In a robot's wrist, a spur wheel must drive a mitre gear on a shaft that crosses at 90°. Design the shaft between them. Zero is the point where the two axes cross.
- Mating mitre gear: module 2.5, 20 teeth, 20° pressure angle, 10 mm face. The mesh is set by a shim of about 1 mm.
- Bearings 20 × 32 × 7 at 30 to 37 mm and at 118.5 to 125.5 mm; the second must slide on.
- A 20 mm lip seal runs at 37.5 to 41.5 mm.
- Spur wheel: hub from 125.5 to 140 mm, bore 19.98 mm, keyway for a 6 × 6 × 14 key. It goes on last; its fitting force may not pass through bearings or teeth.
- A cover lies at 146 mm. The gear end enters a 56 mm bore.
- 44 N m under the brake, 1,720 rpm at most, in oil.
- We can't grind teeth.
- 300 a year.

I make gear and shaft in one piece, as a separate gear with a 20 mm bore would need its own key and fit. It's turned from 16MnCr5, its straight teeth are milled, and it's case hardened. The flanks are then smoothed by vibratory finishing, since they can't be ground.

The gear's head is 53.5 mm across and fits the 56 mm bore. Behind it a 24 mm collar ends at 29 mm, where the shim lies. The first seat, 20.011 mm, grips the bearing and runs on to 43 mm as the seal's track. Then the shaft is relieved to 19.8 mm, so that the first bearing, which comes from the far end, is pressed on only from 43 mm. The second bearing and the wheel have a 20 mm seat of their own. Torsion in the relieved length is 29 MPa at 44 N m; the key's slot raises it locally.

An M6 thread in the end draws the wheel on, so the force stays within the shaft. That end isn't hardened. A groove at 141 mm takes a circlip, and the shaft stops 2 mm short of the cover.

CAD program (build123d, mm):

```python
"""Pitch shaft."""

import math
from collections import namedtuple
from build123d import *

X, Y, Z = Vector(1, 0, 0), Vector(0, 1, 0), Vector(0, 0, 1)
ORIGIN = Vector(0, 0, 0)
PITCH = {3: 0.5, 4: 0.7, 5: 0.8, 6: 1, 8: 1.25, 10: 1.5, 12: 1.75, 16: 2, 20: 2.5, 24: 3}
LEAD = 0.5  # lead-in chamfer of shafts and bores
SEAT = 0.011
SHIM = 1  # behind each mitre gear; picked from 0.7 to 1.3, in steps of 0.05, to set the mesh
CLOSING_SHIM = {20: SHIM, 40: 0.5}  # under the circlip of the same shaft; picked last, to fill what the stack leaves
UNDERCUT = 3  # width of a round-bottomed thread relief
Profile = namedtuple("Profile", "outside inside grooves recesses undercuts", defaults=((), (), (), ()))
Holes = namedtuple("Holes", "name points way d depth kind pitch", defaults=("drill", None))
Seat = namedtuple("Seat", "name centre way d height lead", defaults=(0,))
Scallops = namedtuple("Scallops", "name points way centre width height")
Channel = namedtuple("Channel", "name a b way width height")
Bevel = namedtuple("Bevel", "module teeth face")
Key = namedtuple("Key", "width height length sunk")


def plane(point, way, turn=0):
    """The plane through a point that faces `way`, turned about its normal."""
    across = Y if abs(way.X) > 0.9 else X
    across -= way * across.dot(way)
    return Plane(Vector(point), across.rotate(Axis(ORIGIN, way), turn), way)


def at(point, way=Z, turn=0):
    return plane(point, way, turn).location


def steps(start, *runs, side=1, lead=LEAD):
    """A stepped outline from (diameter, up to z) runs, chamfered at each outer corner. side=-1: a bore."""
    points = []
    for k, (d, end) in enumerate(runs):
        rises = k == 0 or side * (d - runs[k - 1][0]) > 3 * lead
        falls = k == len(runs) - 1 or side * (d - runs[k + 1][0]) > 3 * lead
        points += [(d - 2 * side * lead, start), (d, start + lead)] if rises else [(d, start)]
        points += [(d, end - lead), (d - 2 * side * lead, end)] if falls else [(d, end)]
        start = end
    return points


def cone_point(bevel, along, above):
    """(diameter, z) on a mitre gear with its apex at 0: `along` the pitch cone from the heel, `above` it in modules."""
    heel = bevel.module * bevel.teeth / math.sqrt(2)
    reach = heel + along
    rise = above * bevel.module * reach / heel
    return round((reach + rise) * math.sqrt(2), 2), round((reach - rise) / math.sqrt(2), 2)


def bevel_head(bevel, back):
    """The outline of a mitre gear's blank: toe, face cone, and a rim back to z = `back`."""
    crown = cone_point(bevel, 0, 1)
    return [cone_point(bevel, -bevel.face, 1), crown, (crown[0], back)]


SHORT_KEY = Key(6, 6, 14, 3.5)
Circlip = namedtuple("Circlip", "groove width thick slot")
CIRCLIPS = {15: Circlip(14.3, 2.2, 1, 1.1), 20: Circlip(19, 2.6, 1.2, 1.3), 40: Circlip(37.5, 4.4, 1.75, 1.85),
            32: Circlip(33.7, -3.2, 1.2, 1.3), 62: Circlip(65, -5.5, 2, 2.15), 68: Circlip(71, -6.1, 2.5, 2.65)}


def clip_groove(size, z):
    return CIRCLIPS[size].groove, z, z + CIRCLIPS[size].slot


PITCH_BEVEL = Bevel(2.5, 20, 10)
BACKLASH = 0.16
TOP_BEARING_Z = 118.5
SHAFT_KEY_Z = 133
HUB_END = 140
SHAFT_END = 144
DRAW_THREAD = Holes("draw thread", [Z * SHAFT_END], Z, 6, 12, "tap")
PITCH_BEARING_Z = 30


def bevel_outline(bevel, back, collar, shoulder, *runs):
    """A mitre gear's head, the collar behind it, and the runs of its shaft."""
    return [*bevel_head(bevel, back), (collar, back), *steps(back, (collar, shoulder), *runs)[2:]]


def cheek_shaft(bevel, back, bearing_z):
    """A mitre gear on the spur wheel's shaft, relieved between its two bearings."""
    runs = (20 + SEAT, bearing_z + 13), (19.8, TOP_BEARING_Z - 1), (20, SHAFT_END)
    return Profile(bevel_outline(bevel, back, 24, bearing_z - SHIM, *runs), grooves=[clip_groove(20, HUB_END + CLOSING_SHIM[20])])


PITCH_SHAFT = cheek_shaft(PITCH_BEVEL, 28, PITCH_BEARING_Z)


def outline(points):
    """A face through points (x, y), or (x, y, radius) where the corner is rounded."""
    with BuildSketch() as sketch:
        with BuildLine():
            Polyline(*[point[:2] for point in points], close=True)
        make_face()
        for x, y, radius in (point for point in points if len(point) == 3):
            fillet(sketch.vertices().sort_by_distance((x, y, 0))[0], radius)
    face = sketch.sketch.face()
    return face if face.normal_at().Z > 0 else -face


def spun(outside, inside=(), place=Location()):
    """The solid of revolution between two (diameter, z) outlines."""
    inside = list(inside) or [(0, outside[-1][1])]
    if inside[0][0] == 0:
        inside = [(0, outside[0][1]), *inside]
    section = outline([(point[0] / 2, *point[1:]) for point in (*outside, *inside[::-1])])
    return Solid.revolve(Plane.XZ * section, 360, Axis.Z).moved(place)


def turn(profile):
    """Adds a turned body with its grooves to the open part."""
    add(spun(profile.outside, profile.inside))
    for d, start, end in profile.grooves:
        add(spun([(d + 12, start), (d + 12, end)], [(d, start), (d, end)]), mode=Mode.SUBTRACT)
    for d, start, end in profile.recesses:
        add(spun([(d, start), (d, end)]), mode=Mode.SUBTRACT)
    for d, z in profile.undercuts:
        with BuildSketch(Plane.XZ) as relief:
            with Locations((d / 2 + UNDERCUT, z)):
                SlotOverall(2 * UNDERCUT, UNDERCUT)
        add(Solid.revolve(relief.sketch.face(), 360, Axis.Z), mode=Mode.SUBTRACT)


def pilot(holes):
    """Diameter and full depth of the drill that goes before a tap or reamer."""
    if holes.kind == "tap":
        pitch = holes.pitch or PITCH[holes.d]
        return round(holes.d - pitch + 0.001, 1), holes.depth + 2 * pitch
    return (holes.d - (0.2 if holes.d <= 13 else 0.5), holes.depth + 1) if holes.kind == "ream" else (holes.d, holes.depth)


def cutters(cut):
    """The solids that a machined feature takes away."""
    if isinstance(cut, Seat):
        mouth = [(cut.d, cut.height - cut.lead), (cut.d + 2 * cut.lead + 1, cut.height + 0.5)] if cut.lead else [(cut.d, cut.height + 0.5)]
        return [spun([(cut.d, 0), *mouth], place=at(cut.centre, cut.way, 11))]
    if isinstance(cut, Channel):
        with BuildPart() as channel:
            with BuildSketch(Plane((cut.a + cut.b) / 2, cut.b - cut.a, cut.way)):
                SlotCenterToCenter((cut.b - cut.a).length, cut.width)
            extrude(amount=cut.height + 0.5)
        return [channel.part.solid()]
    if isinstance(cut, Scallops):
        with BuildPart() as scallop:
            with BuildSketch():
                with Locations((cut.width, 0)):
                    SlotCenterToCenter(2 * cut.width, cut.width)
            extrude(amount=cut.height)
        return [scallop.part.solid().moved(Plane(point, point - cut.centre, cut.way).location) for point in cut.points]
    d, depth = pilot(cut)
    point_depth = 0 if cut.kind == "flat" or d > 25 else d / 2 * math.tan(math.radians(31 if cut.kind == "sink" else 20))
    shank = [(d, -cut.depth), (cut.d, -cut.depth)] if d != cut.d else []
    mouth = [(d / 2, -d / 2), (d + 0.5, 0.5)] if cut.kind == "sink" else [(cut.d / 2, 0.5)]
    section = outline([(0, -depth - point_depth), (d / 2, -depth), *[(a / 2, z) for a, z in shank], *mouth, (0, 0.5)])
    hole = Solid.revolve(Plane.XZ * section, 360, Axis.Z)
    return [hole.moved(at(point, cut.way)) for point in cut.points]


def machine(cuts):
    """Cuts seats, faces and holes in the open part."""
    add([solid for cut in cuts for solid in cutters(cut)], mode=Mode.SUBTRACT, clean=False)


def flank(module, teeth, above):
    """Half the angle of a tooth, in radians, at `above` modules over its pitch circle."""
    pitch = module * teeth / 2
    base = pitch * math.cos(math.radians(20))
    roll = math.acos(min(base / (pitch + above * module), 1))
    return (math.pi * module - BACKLASH) / (4 * pitch) + math.tan(math.radians(20)) - math.radians(20) - math.tan(roll) + roll


def bevel_flank(bevel, above, side=1):
    """A point at the heel of the flank of a mitre gear's gap, which is centred on +x."""
    virtual = bevel.teeth * math.sqrt(2)
    angle = math.pi / virtual - flank(bevel.module, virtual, above)
    radius = bevel.module * (virtual / 2 + above)
    rise, pitch = radius * math.cos(angle) - bevel.module * virtual / 2, bevel.module * bevel.teeth / 2
    return Vector(pitch + rise / math.sqrt(2), side * radius * math.sin(angle), pitch - rise / math.sqrt(2))


BEVEL_FLANK = (-1.25, -0.55, 0.3, 1.15)  # root, start of the involute, its middle, and past the tip


def cut_bevel_teeth(bevel):
    """Cuts straight bevel teeth, which run to the apex at the origin; one tooth points along +x."""
    def gap(size):
        left, right = ([bevel_flank(bevel, above, side) * size for above in BEVEL_FLANK] for side in (1, -1))
        return Wire([Edge.make_line(right[0], left[0]), Edge.make_line(*left[:2]), Edge.make_three_point_arc(*left[1:]),
                     Edge.make_line(left[3], right[3]), Edge.make_three_point_arc(*right[:0:-1]), Edge.make_line(right[1], right[0])])

    one = Solid.make_loft([gap(0.5), gap(1.3)], ruled=True)
    add([one.rotate(Axis.Z, 360 * (k + 0.5) / bevel.teeth) for k in range(bevel.teeth)], mode=Mode.SUBTRACT, clean=False)


def key_body(key, d, z):
    """A key with round ends as it lies on +x of a shaft along z."""
    with BuildPart() as body:
        with BuildSketch(Plane((d / 2 - key.sunk, 0, z), Z, X)):
            SlotOverall(key.length, key.width)
        extrude(amount=key.height)
    return body.part.solid()


def keyed_bevel(profile, bevel, key, d, z, *cuts):
    with BuildPart() as shaft:
        turn(profile)
        cut_bevel_teeth(bevel)
        add(key_body(key, d, z), mode=Mode.SUBTRACT)
        if cuts:
            machine(cuts)
    return shaft.part


result = keyed_bevel(PITCH_SHAFT, PITCH_BEVEL, SHORT_KEY, 20, SHAFT_KEY_Z, DRAW_THREAD)
```
